This part closes the inner end of a wheel motor's housing, holds one rotor bearing and carries a brake on its back. Distances run from the brake's face into the motor. The housing has a 70 mm bore with a shoulder at 5 mm, and three M3 threads on a 63 mm circle, the first at the top. The bearing is 8 x 16 x 5 mm, lies from 3 to 8 mm, and needs 0.2 mm of end play toward the brake; the shaft's collars are under 13 mm. The brake, 46 mm across, takes three M3 screws on a 40 mm circle, also from the top, and holds 0.5 N m. A 6 mm cable passes 27 mm from the axis, 36 degrees above the horizontal, on the left or the right according to the corner. The rotor's air gap is 0.6 mm. We need 160 a year, in a closed, dry space.

The air gap decides how this is made. Rim and bearing seat must run true to each other, so both are turned in one chucking from 6061 bar, and then the disc is parted off and faced. The rim is 69.95 mm, so the rotor can sit at most 0.025 mm off centre through this fit, small beside 0.6.

The disc is 5 mm thick. That isn't enough for the bearing and a floor behind it, so a 22 mm boss rises 3 mm into the motor. The seat is 5.2 mm deep over a 2.8 mm floor, which gives the end play. A 13 mm hole passes the shaft.

The brake's screws get M3 threads through the full 5 mm. Its torque puts only 0.5 / 0.02 / 3 = 8.3 N on each. I drill two 6.8 mm cable holes, mirrored left and right, so that one part serves every corner.

CAD program (CadQuery, mm):

```python
"""End shield. Holds the motor's inboard bearing, and the brake on its back.

z runs into the motor, with the brake's face at z = 61, and y is up.
"""

import math
import cadquery as cq

EDGE = 0.4  # broken edges and lead-ins of turned pieces
CLEAR = {3: 3.4, 4: 4.5, 5: 5.5, 6: 6.6}
SHIELD_AT, SHIELD_T, SHIELD_D, SHIELD_PCD, LEAD_HOLE, LEAD_R, LEAD_ANGLE = 61, 5, 70, 63, 6.8, 27, 36
MOTOR_BEARING = (8, 16, 5)  # 688
MOTOR_BEARINGS_AT = (64, 106)
SHAFT_PASSAGE = 13
BRAKE_PCD = 40
MOTOR_FLOAT = 0.2
MOTOR_SEAT = MOTOR_BEARING[1]


def ring_of(diameter, count, first=0, centre=(0, 0)):
    return [(centre[0] + diameter / 2 * math.cos(a), centre[1] + diameter / 2 * math.sin(a)) for a in (math.radians(first + 360 * k / count) for k in range(count))]


SHIELD_HOLES = ring_of(SHIELD_PCD, 3, 90)
BRAKE_HOLES = ring_of(BRAKE_PCD, 3, 90)
LEAD_HOLES = [ring_of(2 * LEAD_R, 1, a)[0] for a in (180 - LEAD_ANGLE, LEAD_ANGLE)]  # the cable takes the left or the right one, according to the corner

seat, floor, top = MOTOR_SEAT / 2, MOTOR_BEARINGS_AT[0] - MOTOR_FLOAT, MOTOR_BEARINGS_AT[0] + MOTOR_BEARING[2]
bore, rim, boss = SHAFT_PASSAGE / 2, SHIELD_D / 2 - 0.025, seat + 3
back = SHIELD_AT + SHIELD_T

# half the section, (r, z), with its outside corners broken
shield = (
    cq.Workplane("XZ")
    .polyline([
        (bore, SHIELD_AT + EDGE), (bore + EDGE, SHIELD_AT),
        (rim - EDGE, SHIELD_AT), (rim, SHIELD_AT + EDGE),
        (rim, back - EDGE), (rim - EDGE, back),
        (boss, back),
        (boss, top - EDGE), (boss - EDGE, top),
        (seat + EDGE, top), (seat, top - EDGE),
        (seat, floor),
        (bore + EDGE, floor), (bore, floor - EDGE),
    ])
    .close()
    .revolve(360, (0, 0, 0), (0, 1, 0))
)

shield = (
    shield.copyWorkplane(cq.Workplane("XY", origin=(0, 0, top)))
    .pushPoints(SHIELD_HOLES).hole(CLEAR[3])
    .pushPoints(BRAKE_HOLES).hole(3)
    .pushPoints(LEAD_HOLES).hole(LEAD_HOLE)
)

result = shield
```
